This is the rear half of a hollow arm that pans on a mast and carries a camera from its left side. The halves meet on the plane through the pan axis. Datum: that axis, at the mast's bearing face; x to the right.

- The mast's lip has a 29.2 mm bore and is 1.4 mm thick. Below it the room is 31.6 mm wide.
- A double servo horn, 30 mm long and 1.5 mm thick, enters from below with its top at 1.7 mm. It lies at 45°, with one screw hole 12 mm out toward the rear left.
- The tilt axis lies along x, 43.8 mm up. Its micro servo has a case 22.8 x 12.2 mm, centred 38.5 mm up, with its ears at x = −40. The front half presses it rearward.
- The camera sweeps a 23.3 mm radius, right of x = −26.5.
- Two leads coil under the foot, enter it at the front left and pass inside. The camera may be pushed with 3 N.
- 20 a year.

The arm has to close round a servo and its wires, so it opens on the centre plane. I print this half in PETG on that face. The layers then run round the elbow instead of across it.

The foot is 35 mm wide and 9 mm thick. Its 28.8 mm journal turns in the lip, and a 31.2 mm rim below stops it lifting. A pocket takes the horn, and one screw draws it onto this half.

A 10 x 12 mm neck with 1.6 mm walls rises to a 38 mm ring, whose face stays 0.8 mm clear of the camera. A 3 N sideways push on the camera's top, 63 mm above the neck's 9 x 12 mm root, gives 189 / 130 = 1.5 MPa there. The same push from the front twists the root. If the seam carries no shear, the two halves are open channels and see 189 x 1.6 / 49 = 6 MPa. PETG bears several times that, so the neck's size is set by the leads.

Behind the ring a housing holds the servo. Two ribs, 4 mm wide, are its hard seat, and its lead passes between them. Blocks hold the ears. Three screw pilots and two dowel holes join the front half.

CAD program (CadQuery, mm):

```python
"""Rear arm half."""

import cadquery as cq

FIT = 0.2  # play a side between printed pieces
TAP_PILOT = 2.0
SMALL_PILOT = 1.6
SMALL_HEAD_ROOM = 4.2
BOSS_D = 6
DOWEL_HOLE = 2.2
DOWEL_DEPTH = 3.2
JOURNAL_D = 28.8
JOURNAL_BORE = 26
BEARING_L = 1.4
KEEPER_D, KEEPER_T = 31.2, 1.2  # a rim under the bearing keeps the foot down
FOOT_D, FOOT_H, ARM_WALL = 35, 9, 1.6
NECK_W, NECK_T, ELBOW_R = 10, 12, 11
RING_D, RING_W, RING_Z = 38, 14, 38.5
TILT_GAP, CASE_X = 0.8, -1.5
HOUSING_L, HOUSING_W, HOUSING_H, HOUSING_WALL = 18.5, 18, 35, 1.4
RING_MOUTH = 22
EAR_BLOCK, EAR_COVER, SEAT_RIB, SEAT_BACK = 6, 1, 4, 7  # the tilt servo's seat
HORN_BAR = 10  # of the foot, over the pan horn
ARM_LUG_D, ARM_LUG_T, ARM_LUG_BACK = 7.6, 2.4, 6.4
TOP_LUG, ELBOW_LUG, FOOT_SCREW = (-37.4, 61.4), (-36.6, 3.4), (13.4, 5.6)
ARM_DOWELS = [(7.5, 5.4), (-55.5, 24)]
CASE_W = 50
SERVO_L = 22.8
SERVO_W = 12.2
SERVO_EARS = 32.3
SERVO_EAR_T = 2.5
SERVO_UP, SERVO_DOWN, SERVO_OFFSET = 6.8, 15.9, 5.3  # from under the ears; shaft from the case's middle
SERVO_COLLAR_H = 4
SPLINE_H = 3
HORN_REACH, HORN_T, HORN_HUB_D, HORN_TIP_D, HORN_WEB = 15, 1.5, 7.2, 3.8, 1.2
PAN_HORN_HOLES = 24
SERVO_TAPE = (20, 1, 8)
TAPE_SQUEEZE = 0.3
SPLINE_TOP = SERVO_UP + SERVO_COLLAR_H + SPLINE_H
HORN_TOP = SPLINE_TOP + HORN_WEB
PAN_HORN_Z, PAN_HORN_TURN = HORN_T + FIT, -45  # the horn's top in the foot; each arm half takes one of its screws
RING_X = CASE_X - CASE_W / 2 - TILT_GAP
TILT_Z = RING_Z + SERVO_OFFSET
TILT_SERVO_X = CASE_X - CASE_W / 2 + HORN_T - HORN_TOP


def at(origin, z_dir=(0, 0, 1), x_dir=None):
    """A place whose z points along z_dir."""
    return cq.Location(cq.Plane(origin, x_dir, z_dir))


def across(x, z=RING_Z):
    """A workplane facing +x, centred on the ring unless z says otherwise."""
    return cq.Workplane("YZ", origin=(x, 0, z))


def pan_turned(body):
    return body.rotate((0, 0, 0), (0, 0, 1), PAN_HORN_TURN)


def turned(profile):
    """A solid of revolution about z from (radius, z) corners."""
    return cq.Workplane("XZ").polyline(profile).close().revolve(360, (0, 0, 0), (0, 1, 0))


def bore(d, depth, lead):
    """What a hole takes away below z = 0, with its lead-in."""
    return turned([(0, 0), (d / 2 + lead, 0), (d / 2, -lead), (d / 2, -depth), (0, -depth)])


def drill(body, places, d, depth, lead):
    tool = bore(d, depth, lead).val()
    for place in places:
        body = body.cut(cq.Workplane(obj=tool.moved(place)))
    return body


def servo_pocket(taped):
    """The room for an SG90's case and ears, in its own frame: hard against one side, with the squeezed tape on the other."""
    tape = SERVO_TAPE[1] - TAPE_SQUEEZE
    middle = (-SERVO_OFFSET, taped * tape / 2)
    case = (
        cq.Workplane(origin=(*middle, -FIT - SERVO_DOWN))
        .rect(SERVO_L + 2.5 * FIT, SERVO_W + tape)
        .extrude(SERVO_DOWN + SERVO_UP + 2 * FIT)
    )
    ears = (
        cq.Workplane(origin=(*middle, -FIT))
        .rect(SERVO_EARS + 2 * FIT, SERVO_W + tape)
        .extrude(SERVO_EAR_T + 2 * FIT)
    )
    return case.union(ears)


TILT_SERVO, TILT_TAPED = at((TILT_SERVO_X, 0, TILT_Z), (1, 0, 0), (0, 0, 1)), 1


def horn(height, grow=0.0):
    root, tip, end = HORN_HUB_D / 2 - 0.6 + grow, HORN_TIP_D / 2 + grow, HORN_REACH - HORN_TIP_D / 2
    blades = (
        cq.Workplane()
        .polyline([(-end, -tip), (0, -root), (end, -tip), (end, tip), (0, root), (-end, tip)])
        .close()
        .extrude(height)
    )
    tips = cq.Workplane().pushPoints([(-end, 0), (end, 0)]).circle(tip).extrude(height)
    return cq.Workplane().circle(HORN_HUB_D / 2 + grow).extrude(height).union(blades).union(tips)


def neck(width, less=0.0):
    """The bent neck from foot to ring, drawn from the front."""
    outer, start = RING_X - RING_W, -JOURNAL_BORE / 2 + (2 if less else 0)
    inner, top = outer + NECK_W, RING_Z - RING_D / 2 + 4
    return (
        cq.Workplane("XZ")
        .moveTo(start, less)
        .lineTo(start, FOOT_H - less)
        .lineTo(inner + ELBOW_R, FOOT_H - less)
        .tangentArcPoint((inner - less, FOOT_H + ELBOW_R), relative=False)
        .lineTo(inner - less, top)
        .lineTo(outer + less, top)
        .lineTo(outer + less, FOOT_H + ELBOW_R)
        .tangentArcPoint((outer + FOOT_H + ELBOW_R, less), relative=False)
        .close()
        .extrude(width / 2, both=True)
    )


def pan_horn_screws(z):
    turn = cq.Location((0, 0, 0), (0, 0, 1), PAN_HORN_TURN)
    return [turn * at((way * PAN_HORN_HOLES / 2, 0, z), (0, 0, -1)) for way in (-1, 1)]


def arm_room():
    """The hollow inside both halves."""
    ring_back = RING_X - RING_W
    seat, covered = SERVO_L + 2.5 * FIT, TILT_SERVO_X + SERVO_EAR_T + FIT + EAR_COVER
    room = across(RING_X - ARM_WALL).circle(RING_D / 2 - ARM_WALL).extrude(2 * ARM_WALL - RING_W)
    room = room.union(neck(NECK_T - 2 * ARM_WALL, ARM_WALL))
    room = room.union(
        across(ring_back)
        .rect(HOUSING_W - 2 * HOUSING_WALL, HOUSING_H - 2 * HOUSING_WALL)
        .extrude(HOUSING_WALL - HOUSING_L)
    )
    room = room.union(across(ring_back).rect(HOUSING_W - 2 * HOUSING_WALL, seat).extrude(2 * ARM_WALL))
    # blocks hold the servo's ears
    room = room.cut(
        across(ring_back)
        .pushPoints([(0, -(seat + EAR_BLOCK) / 2), (0, (seat + EAR_BLOCK) / 2)])
        .rect(HOUSING_W, EAR_BLOCK)
        .extrude(covered - ring_back)
    )
    # a cheek in front carries the tape
    room = room.cut(
        across(TILT_SERVO_X - SEAT_BACK)
        .center(-HOUSING_W / 4, 0)
        .rect(HOUSING_W / 2, seat)
        .extrude(SEAT_BACK + SERVO_UP - FIT)
    )
    # two ribs behind are the hard seat; the lead passes between them
    room = room.cut(
        across(TILT_SERVO_X - SEAT_BACK)
        .pushPoints([(HOUSING_W / 4, -(seat - SEAT_RIB) / 2), (HOUSING_W / 4, (seat - SEAT_RIB) / 2)])
        .rect(HOUSING_W / 2, SEAT_RIB)
        .extrude(covered - TILT_SERVO_X + SEAT_BACK)
    )
    room = room.cut(
        cq.Workplane("XZ")
        .center(ARM_DOWELS[1][0], ARM_DOWELS[1][1] - 0.4)
        .circle(BOSS_D / 2)
        .extrude(HOUSING_W / 2, both=True)
    )
    room = room.union(cq.Workplane(obj=servo_pocket(TILT_TAPED).val().moved(TILT_SERVO)))
    room = room.union(across(RING_X, TILT_Z).circle(RING_MOUTH / 2).extrude(-2 * ARM_WALL))
    # the loom rises from its coil on the front left
    bar = cq.Workplane().box(FOOT_D, FOOT_D, FOOT_H, centered=(True, False, False)).translate((0, -HORN_BAR / 2, 0))
    room = room.union(cq.Workplane().circle(JOURNAL_BORE / 2).extrude(FOOT_H - ARM_WALL).cut(pan_turned(bar)))
    # the horn comes up from below
    room = room.union(pan_turned(horn(PAN_HORN_Z, FIT)))
    room = room.union(pan_turned(cq.Workplane().rect(FOOT_D, SMALL_HEAD_ROOM + 2 * FIT).extrude(-FOOT_H)))
    return room.union(cq.Workplane().circle(SMALL_HEAD_ROOM / 2 + FIT).extrude(PAN_HORN_Z + 2))  # over the spline screw


def tilt_arm():
    """Both halves as one, about the pan axis."""
    keeper = -BEARING_L - FIT
    arm = cq.Workplane().circle(FOOT_D / 2).extrude(FOOT_H)
    arm = arm.union(turned([(JOURNAL_BORE / 2, 0), (JOURNAL_BORE / 2, keeper - KEEPER_T), (KEEPER_D / 2 - 0.3, keeper - KEEPER_T), (KEEPER_D / 2, keeper - KEEPER_T + 0.3),
                            (KEEPER_D / 2, keeper), (JOURNAL_D / 2, keeper), (JOURNAL_D / 2, 0)]))
    arm = arm.union(neck(NECK_T))
    arm = arm.union(across(RING_X).circle(RING_D / 2).extrude(-RING_W))
    arm = arm.union(
        across(RING_X + 1 - RING_W)
        .rect(HOUSING_W, HOUSING_H)
        .extrude(-HOUSING_L - 1)
        .edges("|X")
        .fillet(1.5)
    )

    lug_plane = cq.Workplane("XZ", origin=(0, -ARM_LUG_T, 0))
    lug_l = -ARM_LUG_T - ARM_LUG_BACK + FIT
    x, z, r = *ELBOW_LUG, ARM_LUG_D / 2 - 0.4
    arm = arm.union(
        lug_plane.pushPoints([(TOP_LUG[0], TOP_LUG[1] - ARM_LUG_D / 2)])
        .slot2D(2 * ARM_LUG_D - 0.4, ARM_LUG_D - 0.4, 90)
        .extrude(lug_l)
    )
    elbow = lug_plane.pushPoints([ELBOW_LUG]).circle(r).extrude(lug_l)
    elbow = elbow.union(
        lug_plane.polyline([(x, z - r), (x + ELBOW_R + 2, z - r), (x + ELBOW_R + 2, z), (x, z + ELBOW_R + 2), (x - r, z + ELBOW_R + 2), (x - r, z)])
        .close()
        .extrude(lug_l)
    )
    arm = arm.union(elbow).cut(arm_room())
    return drill(arm, pan_horn_screws(PAN_HORN_Z), SMALL_PILOT, 5.2, 0.2)


def arm_screws(y):
    return [at((x, y, z), (0, -1, 0)) for x, z in (TOP_LUG, ELBOW_LUG, FOOT_SCREW)]


half = tilt_arm().intersect(cq.Workplane("XZ").rect(200, 200).extrude(-50))
half = drill(half, arm_screws(0), TAP_PILOT, ARM_LUG_BACK + 0.2, 0.3)
half = drill(half, [at((x, 0, z), (0, -1, 0)) for x, z in ARM_DOWELS], DOWEL_HOLE, DOWEL_DEPTH, 0.3)

result = half
```
